A 20 mm pivot pin in a robot's suspension sits loose in two steel cheeks. Something must stop it from creeping out and from turning, and still let a mechanic pull the pin in a minute.

Measured from the pin's axis, at the outer cheek's face:
- The pin has a flat-bottomed slot across its underside, 4 wide, from 0.5 inside the face to 3.5 outside it. Its floor is 6 below the axis.
- The cheek has two M5 threads, 11 to each side and 22 below the axis.
- The floor plate is 36 below the axis.
- The pivot carries 1.5 kN. Friction of 0.15 in its bushes can push the pin with about 220 N and turn it with about 2.2 N m.
- Splashes from wet floors.
- 300 a year.

A flat plate that slides into the slot does both jobs: its faces stop the pin from moving along, and its straight edge stops it from turning. It is laser cut from 3 mm S235 and zinc plated against splashes.

At 3 mm it has half a millimetre of play on each side in the slot. Its upper edge lies 6.2 mm below the axis, 0.2 mm off the slot's floor, so it reaches 3.8 mm into the pin.

The plate is 38 × 22 mm with two 5.5 mm holes. An outward push of 220 N bends it at the screws with about 3.1 N m. Across the 27 mm left between and beside the holes that is 76 MPa, a third of yield. Its lower edge stays 7.8 mm above the floor plate.

With two screws out, the keeper drops from the slot and the pin is free.

CAD program (CadQuery, mm):

```python
"""Pin keeper. The pin's axis is z, and y points up; z = 0 is the middle of the plate, 1.5 outside the cheek's face."""

import cadquery as cq

GAP = 0.2  # round an inset piece
CLEAR = {3: 3.4, 4: 4.5, 5: 5.5, 6: 6.6, 8: 9, 12: 13.5}
SHEET_T = 3
PIVOT_D = 20
KEEPER, KEEPER_SLOT, KEEPER_SCREWS = (38, 22), (4, 4), [(-11, -22), (11, -22)]  # the slot in the pin: wide, deep

top = KEEPER_SLOT[1] - PIVOT_D / 2 - GAP

result = (
    cq.Workplane("XY")
    .box(*KEEPER, SHEET_T)
    .edges("|Z")
    .fillet(2)
    .translate((0, top - KEEPER[1] / 2, 0))
    .cut(cq.Workplane("XY").pushPoints(KEEPER_SCREWS).circle(CLEAR[5] / 2).extrude(SHEET_T, both=True))
)
```
